Left half of the front fuselage of a 100 kg drone. Datum: x forward from the engine firewall, y left from the centre line, z up from the floor; mm.
- Meets the tail shell at x = 1500 (section 380 wide, z 361 to 707) and the right half at y = 0. Nose ends near x = 2830.
- Inside: a petrol tank 300 wide at z 466 to 616, its edges rounded 25, with at least 25 each side for frames and cables.
- Hatch lid: x 1652 to 2622, lower edge at z = 568, ends sloping up.
- Wing tubes and cables: side opening x 2255 to 2545, z 440 to 500.
- Leg, 78 wide at x = 2425, leaves the belly below z = 385, outward from y = 30.
- Belly tray centred on x = 1696, 324 long, 272 at the keel.
- 16 mm switch barrels at (x, z) = (2672, 434) and (2708, 440).
- Hatch latch: two M3 screws, 12 apart along the side, about (x, z) = (1762, 536).
- Antenna lead, 3 thick, through the spine at x = 1580, y = 7. Pitot hose, 4 thick, through the nose at y = 5, z = 543.
- Outdoors, rain. 40 a year.

This is a large, thin, double-curved skin, needed 40 times a year. I form it from polycarbonate sheet in a female tool, so the outside takes the tool's shape, and then rout and drill the openings. Petrol makes stressed polycarbonate craze and crack, and nothing would guard bare sheet if the tank leaks. So once the shell is routed and drilled, the inside round and below the tank, with the edges of the openings there and the belly's outside, where a leak runs out, gets a petrol-proof two-part paint made for polycarbonate; the glue faces are masked and stay bare.

The finished wall is 1.8 mm. The body is widest at 396 mm. Along its widest line, 38 to 46 mm remain between tank and skin on each side. The least room is beside the tank's rounded top edge at x = 1500: 25.5 mm, just over the 25 needed. The section turns in at the spine and keel with 1.5° of draft, so the half leaves its tool. Each mating edge stops 0.09 mm short of its plane to make half a glue line.

The hatch edge is cut 0.3 mm back for a 0.6 mm seam. Seen from the side, routed openings have inside corners of 12 mm or more, which spares the sheet from cracks there. The leg opening starts at y = 30, so the keel stays whole between the legs. The belly opening is cut in two steps that follow the rising belly; a third, at y = 90, would only add corners. Seen from below, plain cuts would leave square corners in the leg opening at y = 30 and in the belly opening at y = 42, and polycarbonate cracks from such corners. They are rounded to 2 mm, which the leg clears, as its opening is 4 mm wider on each side. I ask the tray's designer to follow this outline 0.3 mm inside it, with the ends straight from y = 42 outward and the corners there rounded to 2 mm; square ones would foul the shell by 0.4 mm. The switch holes are 16.5 mm, and an 8 mm hole at x = 1870 drains the belly.

CAD program (CadQuery, mm):

```python
"""Left nose shell. Of the hatch's data only the corners are used here, and of the wing's only the passage.
Drains, antennas and fittings behind x = 1500 belong to the tail shell.
Once routed and drilled, the shell is painted petrol-proof round and below the tank, but not on its glue faces."""

import math
import cadquery as cq

FUSELAGE_WALL = 1.8
BOND = 0.18  # glue line between shells, and round what is bonded into them
SEAM = 0.6  # gap round the hatch lid
TRIM_R = 12
PLAN_R = 2  # inside corners of the leg's and the tray's openings, seen from below
NOSE_X = 2826
FUSELAGE = [
    (-20, 76, 396, 548, 2.0, 2.0), (300, 105, 381, 586, 2.1, 2.3), (700, 142, 368, 633, 2.2, 2.8), (1100, 171, 362, 676, 2.3, 3.2),
    (1500, 190, 361, 707, 2.3, 3.2), (1900, 198, 363, 723, 2.3, 3.2), (2200, 195, 367, 712, 2.3, 3.2), (2450, 177, 373, 671, 2.2, 3.0),
    (2620, 146, 387, 619, 2.1, 2.7), (2730, 103, 409, 565, 2.1, 2.4), (2795, 55, 441, 517, 2.0, 2.2), (NOSE_X, 0, 478, 478, 2.0, 2.0),
]
WIDEST = 0.46  # of a section's height
SEAM_DRAFT = 1.5  # degrees, where two half shells meet
SHELL_JOINT = 1500  # the fuselage is joined on a frame here, so that each half fits the router

MAIN_HATCH = ((1652, 800, 0), (1652, 664, 40), (1742, 568, 30), (2598, 568, 20), (2622, 598, 20), (2622, 800, 0))  # seen from the side: x, z, radius
LATCH_X = 1762
LATCH_Z = 536
LATCH_PITCH = 12

WING_PASSAGE = (2400, 470, 290, 60)  # in the fuselage's side, under the fairing: x, z, length, height
BELLY_X = 1696
BELLY = ((324, 383, 42), (272, 367, 0))  # its window, in steps that the router reaches: length, top, from y outward
DRAINS = ((1250, 1420, 1870), 22, 8)  # they drain and air the tank's bay: x of each pair, y, diameter
LEG_X = 2425
LEG = (78, 8)
LEG_TOP = 380
KEEL = 30
PITOT_AT = (2752, 543)
ANTENNAS = {"Satellite antenna": (1218, 56, 17), "Heading antenna": (1580, 72, 14)}  # x, diameter, height
LEAD_OFFSET = 7  # fittings on the centre seam have their hole in the left shell
FITTINGS = {"Stop button": (2672, 434, 26, 12, 32), "Key switch": (2708, 440, 24, 5, 32), "Filling coupling": (1290, 545, 26, 6, 30), "Fuel cock": (1190, 545, 26, 10, 30)}
FITTING_HOLE = 16.5
REACH = 400  # of the side cuts, outward


def blend(rows, at):
    """The row at `at`, on curves through the rows that never overshoot. Between two rows that lie far apart the curves are straight."""
    steps = [b[0] - a[0] for a, b in zip(rows, rows[1:])]
    k = min(max(sum(r[0] <= at for r in rows) - 1, 0), len(steps) - 1)

    def rate(i, c):
        return (rows[i + 1][c] - rows[i][c]) / steps[i]

    def slope(i, c):
        if i in (0, len(steps)):
            return rate(min(i, len(steps) - 1), c)
        p, q, g, h = rate(i - 1, c), rate(i, c), steps[i - 1], steps[i]
        if max(g / h, h / g) > 8:
            return p if g > h else q
        return 3 * (g + h) / ((2 * h + g) / p + (h + 2 * g) / q) if p * q > 0 else 0

    t, h = (at - rows[k][0]) / steps[k], steps[k]
    return [(1 + 2 * t) * (1 - t) ** 2 * rows[k][c] + t * t * (3 - 2 * t) * rows[k + 1][c] + t * (1 - t) * h * ((1 - t) * slope(k, c) - t * slope(k + 1, c)) for c in range(1, len(rows[0]))]


def spaced(a, b, count):
    return [a + (b - a) * k / count for k in range(count + 1)]


def sunk(surface, s, u, wall):
    """The point (s, u) of a surface, moved in by the wall along its normal."""
    if not wall:
        return surface(s, u)
    e = 1e-4
    normal = (surface(s, u + e) - surface(s, u - e)).cross(surface(s + e, u) - surface(s - e, u)).normalized()
    return surface(s, u) - normal * wall


def station(x):
    """x as an angle that runs from one rounded end to the other."""
    return math.acos(-x / NOSE_X)


def fuselage_body(wall=0):
    """A body along x through rounded sections, closing at the nose; with a wall, the room inside it."""
    table = [(station(r[0]), *r[1:]) for r in FUSELAGE]

    def surface(s, u):
        half, low, high, above, below = blend(table, s)
        c, n = math.cos(u), math.sin(u)
        power, mid = above if n > 0 else below, low + WIDEST * (high - low)
        r = (abs(c) ** power + abs(n) ** power) ** (-1 / power)
        height = (high - mid if n > 0 else mid - low) - math.tan(math.radians(SEAM_DRAFT)) * half * abs(c) * n ** 8
        return cq.Vector(-NOSE_X * math.cos(s), half * r * c, mid + height * r * n)

    stations = spaced(station(-15), math.pi - 0.02, 40)
    angles = spaced(-math.pi / 2, math.pi / 2, 18)
    wires = []
    for s in stations:
        left = [sunk(surface, s, u, wall) for u in angles]
        if s in (stations[0], stations[-1]):
            left = [cq.Vector(left[5].x, p.y, p.z) for p in left]
        left[0].y = left[-1].y = 0.0
        right = [cq.Vector(p.x, -p.y, p.z) for p in left[::-1]]
        wires.append(cq.Wire.assembleEdges([cq.Edge.makeSpline(half, parameters=angles) for half in (left, right)]))
    return cq.Workplane(obj=cq.Solid.makeLoft(wires))


def fuselage_row(x):
    return blend([(station(r[0]), *r[1:]) for r in FUSELAGE], station(x))


def flank(x, z):
    """The point of the fuselage's left side at x and z."""
    half, low, high, above, below = fuselage_row(x)
    mid = low + WIDEST * (high - low)
    power, end = (above, high) if z > mid else (below, low)
    return cq.Vector(x, half * (1 - ((z - mid) / (end - mid)) ** power) ** (1 / power), z)


def flank_frame(x, z):
    """On the fuselage's side: z out of the skin, x up along it."""
    up = (flank(x, z + 1) - flank(x, z - 1)).normalized()
    return cq.Plane(flank(x, z), up, up.cross(flank(x + 1, z) - flank(x - 1, z)))


def hatch_opening(corners, grow):
    opening = (
        cq.Workplane("XZ")
        .polyline([c[:2] for c in corners])
        .close()
        .offset2D(grow, "intersection")
        .extrude(-REACH)
    )
    for x, z, radius in corners:
        if radius:
            corner = cq.selectors.NearestToPointSelector((x, REACH / 2, z))
            opening = opening.edges("|Y").edges(corner).fillet(radius + grow)
    return opening


def window(x, z, length, height, radius, y=0):
    """A rounded opening in the side, from y outward."""
    return (
        cq.Workplane("XZ", origin=(x, y, z))
        .rect(length, height)
        .extrude(-REACH)
        .edges("|Y")
        .fillet(radius)
    )


def beyond(cut):
    """A cut with its inner corners rounded, as the sheet would crack from square ones."""
    return cut.faces("<Y").edges().fillet(PLAN_R)


# A length of the fuselage's left side, as formed
shell = (
    fuselage_body()
    .cut(fuselage_body(FUSELAGE_WALL))
    .intersect(cq.Workplane(origin=(SHELL_JOINT + BOND / 2, BOND / 2, 0)).box(1400, 400, 1000, centered=False))
)

for length, top, y in BELLY:
    step = window(BELLY_X, top - 25, length, 50, TRIM_R, y)
    shell = shell.cut(beyond(step) if y else step)

shell = (
    shell
    .cut(hatch_opening(MAIN_HATCH, SEAM / 2))
    .cut(window(*WING_PASSAGE, 18))
    .cut(beyond(window(LEG_X, LEG_TOP - 25, LEG[0] + 8, 60, TRIM_R, KEEL)))
)

# Holes for the latch, drains, leads and fittings
latch = (
    cq.Workplane(flank_frame(LATCH_X, LATCH_Z))
    .workplane(offset=1)
    .pushPoints([(0, -LATCH_PITCH / 2), (0, LATCH_PITCH / 2)])
    .circle(3.4 / 2)
    .extrude(-5)
)
shell = shell.cut(latch)

for x in DRAINS[0]:
    if x > SHELL_JOINT:
        shell = shell.cut(cq.Workplane(origin=(x, DRAINS[1], fuselage_row(x)[1] - 1)).circle(DRAINS[2] / 2).extrude(6))

for x, _, _ in ANTENNAS.values():
    if x > SHELL_JOINT:
        shell = shell.cut(cq.Workplane(origin=(x, LEAD_OFFSET, fuselage_row(x)[2] + 1)).circle(6 / 2).extrude(-6))

for x, z, *_ in FITTINGS.values():
    if x > SHELL_JOINT:
        shell = shell.cut(cq.Workplane(flank_frame(x, z)).workplane(offset=2).circle(FITTING_HOLE / 2).extrude(-8))

pitot = cq.Workplane("YZ", origin=(PITOT_AT[0] + 20, LEAD_OFFSET - 2, PITOT_AT[1])).circle(5 / 2).extrude(-28)

result = shell.cut(pitot)
```
